Please design the spindle that joins a ball knob to the locking cam of a mask aligner's search table. The operator turns the ball by up to half a turn to lock or free the table.

Distances count from the saddle's front face, along the spindle's axis. Behind the face, a Ø6 bore runs 28.4 mm deep into a slot 8.2 mm wide. The cam waits in that slot: 8 mm wide, with a Ø5 bore, its middle 32.5 mm behind the face. It is dropped in first, so the spindle has to enter from the front. The slot's far wall is 36.6 mm behind the face.

In front, the ball's middle stands 59 mm out. The ball is 14 mm thick with a Ø5.3 bore, and an M5 nut with 12 mm of thread locks it from outside.

People lean on such knobs: allow 100 N sideways at the ball. The place is a clean room, and we need 30 a year.

Leaning on the ball decides the material. 100 N at 59 mm from the saddle is 5900 N mm, and the Ø5.96 journal has a section modulus of 20.8 mm³, so it sees about 284 MPa. Plain 303 stainless yields near 240 MPa and would stay bent. 42CrMo4 bar, bought heat-treated, has ample reserve and needs no hardening afterwards.

The diameters step down toward the cam, so the spindle goes in from the front:

- Ø5.03 over the last 8 mm, left plain, presses into the cam with 0.03 mm of interference.
- Ø5.96 turns in the saddle's Ø6 bore.
- Ø8 begins 0.2 mm in front of the saddle. The cam has only 0.1 mm of play in its slot, so this shoulder never rubs.
- The Ø8 ends in a second shoulder, against which the nut clamps the ball.
- Ø5 runs 24 mm further: 14 through the ball and 10 into the nut, with M5 thread on the last 11.

It is bright bar, turned at both ends and then blackened.

CAD program (OpenSCAD, mm):

```openscad
// Y clamp spindle. z = 0 is the middle of the eccentric.

$fn = 96;

PLAY = 0.04;  // a running fit comes off the shaft, a press fit goes onto it
GRIP = 0.03;
SADDLE = [110, 106];
Y_BALL_Y = -165;
ECCENTRIC_AT = [-78, -73.5, 7];
ECCENTRIC_HALF = 4;

// Revolves an outline of [radius, z] about z.
module spun(profile) {
    rotate_extrude() polygon(profile);
}

// A stepped shaft along z: each step is a diameter and the z where it ends. Outer corners are chamfered.
module turned(start, steps, edge = 0.3) {
    last = len(steps) - 1;
    spun([
        [0, start],
        for (i = [0 : last])
            let (
                before = i > 0 ? steps[i - 1][0] / 2 : 0,
                radius = steps[i][0] / 2,
                after = i < last ? steps[i + 1][0] / 2 : 0,
                z = i > 0 ? steps[i - 1][1] : start,
                end = steps[i][1]
            )
            each concat(
                radius - before > 1.5 * edge ? [[radius - edge, z], [radius, z + edge]] : [[radius, z]],
                radius - after > 1.5 * edge ? [[radius, end - edge], [radius - edge, end]] : [[radius, end]]
            ),
        [0, steps[last][1]]
    ]);
}

ball = ECCENTRIC_AT[1] - Y_BALL_Y;

turned(-ECCENTRIC_HALF, [
    [5 + GRIP, ECCENTRIC_HALF],
    [6 - PLAY, ECCENTRIC_AT[1] + SADDLE[1] + 0.2],
    [8, ball - 7],
    [5, ball + 17]
]);
```
